- Keeps two motor leads away from a toothed belt on the side of a robot's forearm, and guides them into the turning wrist.
- Datum: wrist axis on the forearm's side face; x runs toward the belt's motor, y across.
- Pulleys: 37.6 mm across and 10 mm high at x = 0; 33.8 mm across and 9 mm high at x = 117.
- A sleeve, 13 mm across, turns with the wrist by 120° each way. The leads enter it through a hub.
- Leads: 3 and 2.4 mm thick, 190 mm of each to be stored so that they only bend. They arrive from x = 169.
- M3 threads at x = 45 and 117, y = ±27.
- An outer cover's ceiling is 18.5 mm above the face and curves down from about 30 mm round the wrist axis.
- 150 a year.

The leads must wind and unwind like a clock spring, and the room for that is on top of the belt. So one piece is hood below and coil chamber above.

The hood is 41 mm wide inside, which leaves 1.7 mm beside the larger pulley, and its ceiling is 1 mm above that pulley. On its back stands a round chamber of 58 mm bore. It is 5.8 mm deep, because the leads lie one on the other and need 5.4. The top ends at 18.3 mm, so the outer cover shuts the chamber with 0.2 mm to spare.

A channel 3.4 mm wide leaves the chamber round a 25 mm bend and runs straight toward the motor. It is snug, so that the leads can't swap places. The sleeve passes a 17 mm hole.

Four feet take the screws, their heads sunk to 3 mm above the face. Sintered nylon gives hood, chamber and channel in one piece with walls of 1.4 to 1.7 mm, and it insulates.

The part in OpenSCAD (millimetres):

```openscad
// J5 belt guard. A hood over J5's pulleys and belt, with the chamber and the
// channel for the leads of J6 on its back. z = 0 is the forearm's side face,
// and the wrist axis stands at x = -335, y = 50.

$fn = 96;
eps = 0.01;

ELBOW_OFFSET = 50;
FOREARM = 335;
CLEAR_3 = 3.4;
STAGE_J5_CENTRES = 117;
J5_SLEEVE = 13;
GUARD_HALF = 22;
GUARD_WALL = 1.5;
GUARD_SKIRT = 4;
GUARD_HIGH = 12.5;
GUARD_FOOT = 3;
COIL_R = 29;
COIL_HIGH = 5.8;
COIL_EXIT = -50;
CHANNEL = 3.4;
CHANNEL_BEND = 25;
CHANNEL_END = -212;
GUARD_SCREWS = [for (x = [-290, -218], side = [1, -1]) [x, ELBOW_OFFSET + side * 27]];

function polar(r, degrees, about = [0, 0]) = about + r * [cos(degrees), sin(degrees)];

J5_AXIS = [-FOREARM, ELBOW_OFFSET];
J5_MOTOR_AT = [STAGE_J5_CENTRES - FOREARM, ELBOW_OFFSET];
COIL_OUT = COIL_R - CHANNEL / 2;
CHANNEL_CENTRE = polar(COIL_OUT + CHANNEL_BEND, COIL_EXIT, J5_AXIS);
CHANNEL_AT = CHANNEL_CENTRE[1] + CHANNEL_BEND;

top = GUARD_HIGH + COIL_HIGH;

module slot(a, b, wide) {
    hull()
        for (p = [a, b])
            translate(p) circle(d = wide);
}

// A slot along a circle about the origin, anticlockwise between two angles.
module arc_slot(r, wide, start, end) {
    steps = 24;
    angles = [for (i = [0 : steps]) start + (end - start) * i / steps];
    polygon(concat(
        [for (i = [0 : steps]) polar(r + wide / 2, angles[i])],
        [for (i = [steps : -1 : 0]) polar(r - wide / 2, angles[i])]
    ));
    for (angle = [start, end])
        rotate(angle) translate([r, 0]) circle(d = wide);
}

// Extrudes a sketch upwards from a to b.
module slab(a, b) {
    translate([0, 0, a]) linear_extrude(height = b - a) children();
}

module rod(d, a, b, at) {
    translate([at[0], at[1], a]) cylinder(d = d, h = b - a);
}

module channel(wide, end = CHANNEL_END) {
    translate(CHANNEL_CENTRE)
        arc_slot(CHANNEL_BEND, wide, 90, 180 + COIL_EXIT);
    translate([CHANNEL_CENTRE[0], CHANNEL_AT - wide / 2])
        square([end - CHANNEL_CENTRE[0], wide]);
}

difference() {
    union() {
        // hood
        slab(GUARD_SKIRT, GUARD_HIGH)
            slot(J5_AXIS, J5_MOTOR_AT, 2 * GUARD_HALF);
        // feet
        for (i = [0, 2])
            slab(0, GUARD_HIGH) slot(GUARD_SCREWS[i], GUARD_SCREWS[i + 1], 10);
        // chamber and channel for the leads
        rod(2 * (COIL_R + GUARD_WALL), GUARD_HIGH - GUARD_WALL, top, J5_AXIS);
        slab(GUARD_HIGH, top) channel(CHANNEL + 2 * GUARD_WALL + 0.4);
    }

    // room for the pulleys and belt
    slab(-eps, GUARD_HIGH - GUARD_WALL)
        slot(J5_AXIS, J5_MOTOR_AT, 2 * (GUARD_HALF - GUARD_WALL));

    // room for the leads
    slab(GUARD_HIGH, top + eps) channel(CHANNEL, CHANNEL_END + eps);
    rod(2 * COIL_R + 0.2, GUARD_HIGH, top + eps, J5_AXIS);
    rod(J5_SLEEVE + 4, -eps, GUARD_HIGH + eps, J5_AXIS);

    // screws and their heads
    for (at = GUARD_SCREWS) {
        rod(CLEAR_3, -eps, GUARD_FOOT + eps, at);
        rod(6.5, GUARD_FOOT, GUARD_HIGH + eps, at);
    }
}
```
